At each front corner of our sweeper a rubbery roller keeps the bodywork off walls and racks. Its lower end stands on the steel deck; you are designing the piece that holds its upper end.

The roller's upright axis is the datum, x outward. The roller is 82 mm across and turns on a steel sleeve whose top is at z 0. An M8 bolt goes down through your part, the sleeve and the deck, which is 62 mm lower. The roller's middle is halfway between.

Inboard there is a sheet-steel arm, open below, with 79.9 mm between its two flanges. Its flanges rise from the deck, and the underside of its top is at least 12 mm above z 0. At z 0 it ends 48 mm from the axis. Your part must not touch a wall before the roller does. Allow 2 kN on the roller, from outside or from the front. Two per machine, so 2,400 a year.

Held at both ends, the bolt shares the 2 kN evenly, so 1 kN reaches this piece. A flat tab of 4.76 mm S235 takes it in its own plane, where it is stiff, and laser cutting finishes it in one step.

The inboard end is 79.9 mm wide, which just fills the arm, and reaches 52 mm into it. That gives a long weld along both flanges. From 4 mm outside the arm the tab narrows to 49 mm at the roller's axis and ends 18 mm beyond it with rounded corners. The roller reaches 41 mm, so it always touches first.

A knock from the front bends the tab at the arm's end: 1,000 × 48 / 5,067 = 9 MPa. The bolt bears 1,000 / (8 × 4.76) = 26 MPa in its 9 mm clearance hole. Both are low, so no folded edge is needed.

The part in build123d (millimetres):

```python
"""Roller tab."""

import math
from build123d import *

Z = Vector(0, 0, 1)
SHEET = 3.04
PLATE = 4.76
CLEAR = {3: 3.4, 4: 4.5, 5: 5.5, 6: 6.6, 8: 9, 10: 11, 12: 13.5}  # clearance holes
GUARD = (470, 712, -305, -219)


def rounded(corners):
    """A face through corners (u, v) or (u, v, radius)."""
    points, spans = [Vector(c[0], c[1]) for c in corners], []
    for k, corner in enumerate(corners):
        here, radius = points[k], corner[2] if len(corner) > 2 else 0
        back, on = (points[k - 1] - here).normalized(), (points[(k + 1) % len(points)] - here).normalized()
        half = math.radians(back.get_angle(on)) / 2
        reach = radius / math.tan(half)
        spans.append((here + back * reach, here + (back + on).normalized() * (radius / math.sin(half) - radius) if radius else None, here + on * reach))
    edges = []
    for (start, middle, end), (following, _, _) in zip(spans, spans[1:] + spans[:1]):
        if middle is not None:
            edges.append(Edge.make_three_point_arc(start, middle, end))
        if (following - end).length > 1e-6:
            edges.append(Edge.make_line(end, following))
    face = Face(Wire(edges))
    return face if face.normal_at().Z > 0 else -face


def shrunk(corners, inset):
    """The corners of the outline that lies inset inside the given one."""
    points, out = [Vector(c[0], c[1]) for c in corners], []
    sense = math.copysign(1, sum(a.cross(b).Z for a, b in zip(points, points[1:] + points[:1])))
    for k, corner in enumerate(corners):
        come, go = (points[k] - points[k - 1]).normalized(), (points[(k + 1) % len(points)] - points[k]).normalized()
        point = points[k] + Z.cross(come + go) * (sense * inset / (1 + come.dot(go)))
        radius = corner[2] if len(corner) > 2 else 0
        out.append((point.X, point.Y, radius and radius - inset * math.copysign(1, sense * come.cross(go).Z)))
    return out


class Outline(BaseSketchObject):
    """A polygon whose corners may carry a radius."""

    def __init__(self, *corners, inset=0, mode=Mode.ADD):
        super().__init__(rounded(shrunk(corners, inset) if inset else corners), 0, None, mode)


class Holes(BaseSketchObject):
    """Round holes of one diameter in the sketch."""

    def __init__(self, diameter, points):
        faces = [Face(Wire.make_circle(diameter / 2, Plane((*tuple(p)[:2], 0)))) for p in points]
        super().__init__(Compound(faces), 0, None, Mode.SUBTRACT)


half = (GUARD[3] - GUARD[2]) / 2 - SHEET
with BuildPart() as tab:
    with BuildSketch():
        Outline((-100, -half), (-44, -half), (18, -18, 14), (18, 18, 14), (-44, half), (-100, half))
        Holes(CLEAR[8], [(0, 0)])
    extrude(amount=PLATE)

result = tab.part
```
